- Carries a motor drive's eight power terminals in one row and separates their poles, at up to 650 V. Wires up to 16 mm² enter from below.
- Datum: middle of the row on the power board's face; y up, z outward.
- Bars: 10 x 2, pitch 18, underside at z 13, each with a 3.1 hole at y 9.3.
- Clamping cages: one round each bar at y 0, 15.4 wide and 11 long. Each drops 7 to open. Its front tab, 6.8 wide, runs at y -8.5 to -6.5 and dips to z -1.5 through a notch in the board.
- Board: slots 5 wide and 4 high at x ±18 and ±54, y -3; M4 screw places at x ±78.
- Room: y -11.7 to 14, up to a guard at z 32.
- Any wire may be pulled down with 100 N, which must not reach the bars' solder joints.
- 20,000 a year.

The block has to take a 100 N wire pull and insulate eight live poles, so it is injection moulded in flame-retardant, glass-filled nylon.

- **Bays:** 16.2 wide at the mouth, with 1.8 between them. The 15.4 cage slides in its bay but can't turn with its screw.
- **Bar seats:** two cross walls carry each bar at z 13, one on either side of the cage.
- **Anchors:** a 6.5 boss with a 2.3 pilot stands under each bar's hole. A tapping screw there passes the pull into the block instead of the solder.
- **Pegs:** four of 4.05 are tight in the 4 high slots along the pull, and free across it. If one peg took everything, it would see 100/12.9 = 8 N/mm².
- **Wire mouths:** 7.5 wide, over a sill at z 6, level with the open cage's floor. A slot behind the sill lets the cage's tab drop.
- **Tool:** every bay and mouth opens along z, so no slides are needed.

CAD program (CadQuery, mm):

```python
"""Terminal block."""

import cadquery as cq

WALL = 2.5
DRAFT = 0.5
SEAM = 0.5
CLOSE = 0.1
EASY = 0.3
CORNER_R = 2
SMALL_R = 0.5
FAR = 200
M4_HOLE = 4.5
BOSS, PILOT = 6.5, 2.3  # tapping screws 2.9
BOARD_X = (-84, 84)
POST_X = 78
POLE_PITCH = 18
POLES = [POLE_PITCH * (k - 3.5) for k in range(8)]  # L1, L2, L3, PA, PB, U, V, W
BAR_W = 10
ANCHOR_Y = 9.3
BLOCK_PEGS = [(POLE_PITCH * k, -3) for k in (-3, -1, 1, 3)]
PEG_D = 4.05
PEG_L = 2.6
BLOCK_X, BLOCK_Y, BLOCK_TOP, BLOCK_EAR = 73.2, (-11, 13), 32, 3
SEAT = 13
CAGE_OPENING = 7
CAGE_L = 11
CAGE_T = 2
CAGE_R = 1
WIRE_MOUTH = 7.5
WEB_T = 1.8
EAR_W = 12


def about(middle, size):
    return middle - size / 2, middle + size / 2


def grown(span, by):
    return span[0] - by, span[1] + by


def pad(xs, ys, zs, draft=0, r=0):
    """A rectangle sketched at zs[0] and extruded to zs[1], narrowing by the draft."""
    plan = cq.Sketch().rect(abs(xs[1] - xs[0]), abs(ys[1] - ys[0]))
    if r:
        plan = plan.vertices().fillet(r).reset()
    return (
        cq.Workplane("XY", origin=(sum(xs) / 2, sum(ys) / 2, zs[0]))
        .placeSketch(plan)
        .extrude(zs[1] - zs[0], taper=draft)
    )


def pegs(places, diameter, zs, draft=0):
    """Circles sketched at zs[0] and extruded to zs[1], narrowing by the draft."""
    return (
        cq.Workplane("XY", origin=(0, 0, zs[0]))
        .pushPoints(places)
        .circle(diameter / 2)
        .extrude(zs[1] - zs[0], taper=draft)
    )


def pocket(xs, ys, zs, r, floor_r):
    """A drafted cutter from zs[0] to its floor at zs[1], which is rounded all round."""
    return pad(xs, ys, zs, DRAFT, r).faces("<Z").edges().fillet(floor_r)


def terminal_bay(x):
    """The room of one pole: a shaft for its cage between two cross walls, on which the bar lies; the wire enters under the bar, over a sill."""
    bay, shaft, sill = about(x, POLE_PITCH - WEB_T), about(0, CAGE_L + 2 * SEAM), SEAT - CAGE_OPENING
    below, above = grown(shaft, WEB_T)
    front, middle, back = [
        pocket(bay, ys, (BLOCK_TOP, WALL), SMALL_R + EASY, SMALL_R)
        for ys in ((-FAR, below), shaft, (above, FAR))
    ]
    return (
        front.union(middle)
        .union(back)
        .cut(pad(about(x, WIRE_MOUTH + 2 * WEB_T), (-FAR, below + SEAM), (WALL, sill), DRAFT))
        .cut(pegs([(x, ANCHOR_Y)], BOSS, (WALL, SEAT), DRAFT))
        .union(pad(about(x, BAR_W + 2 * EASY), BLOCK_Y, (BLOCK_TOP, SEAT), DRAFT))
        .union(pegs([(x, ANCHOR_Y)], PILOT, (SEAT, WALL), DRAFT))
        # the apron runs down behind the sill
        .union(pad(about(x, WIRE_MOUTH), (shaft[0] - CAGE_R - CAGE_T - CLOSE, shaft[0] + SEAM), (SEAT, 0), DRAFT))
    )


part = (
    pad((-BLOCK_X, BLOCK_X), BLOCK_Y, (0, BLOCK_TOP), DRAFT)
    .union(pad(BOARD_X, about(0, EAR_W), (0, BLOCK_EAR), DRAFT, CORNER_R))
    .edges(
        cq.selectors.NearestToPointSelector((-BLOCK_X, 0, BLOCK_EAR))
        + cq.selectors.NearestToPointSelector((BLOCK_X, 0, BLOCK_EAR))
    )
    .fillet(SMALL_R)
)
for x in POLES:
    part = part.cut(terminal_bay(x))

result = (
    part.cut(pegs([(-POST_X, 0), (POST_X, 0)], M4_HOLE, (0, BLOCK_EAR)))
    .union(pegs(BLOCK_PEGS, PEG_D, (0, -PEG_L)))
    .faces("<Z")
    .edges()
    .chamfer(SMALL_R)
)
```
